This upright panel closes the left of a bathroom cabinet 412 mm high and 445 mm deep from front plane to wall, and carries up to 1,100 N from a basin top down to a base; we need 2,000 a year, for damp air and occasional leaks. Measured from the front plane and the underside, it meets a 3 mm cover strip at the front, an 18 mm floor at the bottom, a front rail 18 deep x 30 high and a rear rail 18 x 70 (4 mm short of the wall) at the top, and a 4 mm back panel flush with the wall plane. Two hinge plates, 3 mm thick, sit 55 mm back at heights 95 and 305, each with screws 32 mm apart; base screws rise 8 mm outside the inner face at 112.5, 212.5 and 312.5 mm back, and corner-block screws enter at 45 degrees, 82 and 359 mm back and 15 below the top, with 32 mm of room outward from the inner face.

Load is no problem: 1,100 N on an 18 x 442 mm edge is 0.14 MPa. Water and joints decide. I choose 18 mm plywood, which stands leaks better than MDF, cut on a CNC router and painted after gluing.

The back panel sits in a rebate 9 mm wide and 4 mm deep along the full height, so its edge doesn't show from the side. The rebate, the dowel holes and the hinge pilots are all worked from the inner face, in one set-up. Only the base screws and the slanting block screws need a jig.

Eight 6 mm dowels locate the floor and the two rails: four along the floor, two in each rail. Their holes are 12.5 mm deep and leave 5.5 mm of wood, so nothing breaks through to the visible face. The front rail's dowels sit 10.5 mm behind the front plane, in the middle of the 15 mm where rail and plywood overlap behind the cover strip.

The model, in FreeCAD:

```python
"""Left side. x = 0 is the inner face, y = 0 lies midway between the front plane and the wall, z = 0 is the underside."""

from math import sqrt
import FreeCAD as App
import Part
from FreeCAD import Vector

CAB_W = 582
CAB_D = 445
CAB_H = 412
BOARD = 18
RAIL_H = 30
LIPPING = 3  # solid wood over the plywood's show edges
BACK_T, BACK_LAP, STRETCHER_H = 4, 9, 70
INNER_W, FRONT, WALL = CAB_W - 2 * BOARD, -CAB_D / 2, CAB_D / 2
PLY_FRONT, REAR = FRONT + LIPPING, WALL - BACK_T
DOWEL_D = 6
DOWEL_IN_SIDE = 12
DOWEL_EDGE = 8
FLOOR_DOWEL_Y = (-192, -64, 64, 192)


class Screw:
    def __init__(self, d, length, pilot, clear):
        self.d, self.length, self.pilot, self.clear = d, length, pilot, clear


HINGE_SCREW = Screw(3.5, 16, 2.5, 4)
BLOCK_SCREW = Screw(4, 30, 2.8, 4.5)
APRON_SCREW = Screw(4, 45, 2.8, 4.5)
GAP = 2
ROOM = 0.5
DOOR_H = CAB_H - BOARD - RAIL_H - 2 * GAP
DOOR_Z = BOARD + GAP + DOOR_H / 2
HINGE_Z = (-105, 105)
PLATE_T = 3
PLATE_Y = BOARD + 37
PLATE_PITCH = 32
BASEBOARD = 20  # rear feet and shelf stand this far off the wall, for a 3/4 inch baseboard
BASE_Y = -BASEBOARD / 2
APRON_H = 30
END_SCREW_X = 281
END_SCREW_Y = (-100, 0, 100)
BLOCK_L, BLOCK_T, BLOCK_SEAT = 96, 22, 14  # mean length, thickness, wood under a screw's head
SIDES = -1, 1


def dowel_rows(height):
    return -height / 2 + DOWEL_EDGE, height / 2 - DOWEL_EDGE


def block_pilot(y, k):
    """A corner block's screws run square to the block, and so aslant into this panel."""
    mouth = Vector(0, y, CAB_H - APRON_H / 2)
    direction = Vector(-1, k, 0).normalize()
    run_out = BLOCK_SCREW.pilot  # clears the slanted mouth
    return Part.makeCylinder(
        BLOCK_SCREW.pilot / 2,
        run_out + BLOCK_SCREW.length - BLOCK_SEAT,
        mouth - direction * run_out,
        direction,
    )


TOP_RAIL_AT, UPPER_AT = (FRONT + BOARD / 2, CAB_H - RAIL_H / 2), (REAR - BOARD / 2, CAB_H - STRETCHER_H / 2)
FLOOR_DOWELS = [(y, BOARD / 2) for y in FLOOR_DOWEL_Y]
TOP_RAIL_DOWELS, UPPER_DOWELS = [(LIPPING / 2, z) for z in dowel_rows(RAIL_H)], [(0, z) for z in dowel_rows(STRETCHER_H)]
DOWELS = FLOOR_DOWELS + [(y + dy, z + dz) for (y, z), spots in ((TOP_RAIL_AT, TOP_RAIL_DOWELS), (UPPER_AT, UPPER_DOWELS)) for dy, dz in spots]
BLOCK_SCREW_AT = sqrt(2) * ((BLOCK_L + BLOCK_T) / 2 - BLOCK_SEAT)
PLATE_SCREWS = [(FRONT + PLATE_Y, DOOR_Z + z + k * PLATE_PITCH / 2) for z in HINGE_Z for k in SIDES]
APRON_SCREWS = [(INNER_W / 2 - END_SCREW_X, BASE_Y + y) for y in END_SCREW_Y]

part = Part.makeBox(BOARD, WALL - PLY_FRONT, CAB_H, Vector(-BOARD, PLY_FRONT, 0))

# rebate for the back
part = part.cut(Part.makeBox(BACK_LAP, BACK_T, CAB_H, Vector(-BACK_LAP, REAR, 0)))

# Square to the inner face: dowels, hinge plates.
for y, z in DOWELS:
    part = part.cut(Part.makeCylinder(DOWEL_D / 2, DOWEL_IN_SIDE + ROOM, Vector(0, y, z), Vector(-1, 0, 0)))
for y, z in PLATE_SCREWS:
    part = part.cut(
        Part.makeCylinder(HINGE_SCREW.pilot / 2, HINGE_SCREW.length - PLATE_T, Vector(0, y, z), Vector(-1, 0, 0))
    )

# For the aprons and the corner blocks.
for x, y in APRON_SCREWS:
    part = part.cut(Part.makeCylinder(APRON_SCREW.pilot / 2, APRON_SCREW.length - APRON_H, Vector(x, y, 0)))
for k, y in zip(SIDES, (FRONT, REAR)):
    part = part.cut(block_pilot(y - k * (BOARD + BLOCK_SCREW_AT), k))

result = part
Part.show(result)
```
